A submerged slurry pump must move 80 m³/h of sandy silt against 13 m of head at 1600 rpm, and let lumps of 24 mm through; this is its impeller. Measured forward from a shoulder on the shaft, the seat is 22 mm in diameter and 31 mm long, with a key 6 mm wide and 28 mm long that stands 2.4 mm proud, and an M10 thread in the shaft's end; the chamber's back wall lies 4 mm behind the shoulder, its side wall at a radius of 143 mm, and its front lip, with a 226 mm opening, 72 mm ahead. Torque peaks at 92 N m; 40 a year.

Lumps must pass beside the vanes, not between close walls, so this is a vortex impeller set back in its chamber. Eight radial vanes, 26 mm high on a 12 mm shroud, end 34 mm short of the front lip. The 220 mm shroud leaves about 33 mm at its front edge.

The vanes reach a radius of 106 mm, which at 1600 rpm gives 17.8 m/s and a u²/g of 32 m. The 13 m needs 40% of that, an estimate to be tested.

Milled from solid, more than half of an 11 kg blank would become chips, so it is sand cast, with 2 degrees of draft and 3 mm root fillets. 42CrMo4 is machined and broached first, then hardened against sand. Hardening moves the bore by some hundredths, enough to spoil its fit on the seat, so it is left 0.2 mm small and ground to 22 mm afterwards. The hub is 32 mm long, 1 mm more than the seat, so the end screw clamps it. The key sees 158 MPa at peak torque.

The part in FreeCAD (millimetres):

```python
"""Impeller."""

from math import radians, tan
import FreeCAD as App
import Part
from FreeCAD import Vector

Z = Vector(0, 0, 1)
DRAFT = 2
SEAT_D = 22
SEAT_L = 32
PUMP_KEY = (6, 6, 28)
IMPELLER_D = 220
SHROUD_T = 12
IMPELLER_HUB = 50
VANES, VANE_R, VANE_T, VANE_H = 8, (38, 106), 10, 26  # radial, from and to


def block(x, y, z):
    return Part.makeBox(x[1] - x[0], y[1] - y[0], z[1] - z[0], Vector(x[0], y[0], z[0]))


def key_top(key, shaft_d):
    return shaft_d / 2 + 0.4 * key[1]


def boss(d, z0, z1):
    """A drafted pad, d across at z1."""
    return Part.makeCone(d / 2 + (z1 - z0) * tan(radians(DRAFT)), d / 2, z1 - z0, Vector(0, 0, z0))


def drafted_vane():
    """The vane along x, with round ends, drafted all round."""
    r0 = VANE_T / 2
    r1 = r0 - VANE_H * tan(radians(DRAFT))
    x0, x1 = VANE_R[0] + r0, VANE_R[1] - r0
    z0, z1 = SHROUD_T, SHROUD_T + VANE_H
    section = Part.makePolygon([
        Vector(x0, -r0, z0),
        Vector(x0, r0, z0),
        Vector(x0, r1, z1),
        Vector(x0, -r1, z1),
        Vector(x0, -r0, z0),
    ])
    web = Part.Face(section).extrude(Vector(x1 - x0, 0, 0))
    ends = []
    for x, turn in ((x0, 90), (x1, -90)):
        end = Part.makeCone(r0, r1, VANE_H, Vector(x, 0, z0), Z, 180)
        end.rotate(Vector(x, 0, z0), Z, turn)
        ends.append(end)
    return web.multiFuse(ends).removeSplitter()


def impeller_casting(stock=0):
    """The impeller as cast, parted at the back of its shroud, with stock on the hub's end and the back."""
    lean = tan(radians(DRAFT))
    shroud = boss(IMPELLER_D - 2 * SHROUD_T * lean, -stock, SHROUD_T)
    hub = boss(IMPELLER_HUB - 2 * stock * lean, SHROUD_T, SEAT_L + stock)
    vanes = []
    for i in range(VANES):
        vane = drafted_vane()
        vane.rotate(Vector(0, 0, 0), Z, i * 360 / VANES)
        vanes.append(vane)
    casting = shroud.multiFuse([hub] + vanes).removeSplitter()
    # the feet of the hub and the vanes, without the shroud's long rim
    feet = [e for e in casting.Edges if abs(e.CenterOfMass.z - SHROUD_T) < 0.001 and e.Length < 2 * IMPELLER_D]
    return casting.makeFillet(3, feet)


part = impeller_casting()
part = part.cut(Part.makeCylinder(SEAT_D / 2, SEAT_L + 2, Vector(0, 0, -1)))
part = part.cut(block((0, key_top(PUMP_KEY, SEAT_D) + 0.2), (-PUMP_KEY[0] / 2, PUMP_KEY[0] / 2), (0, SEAT_L)))

result = part.removeSplitter()
Part.show(result)
```
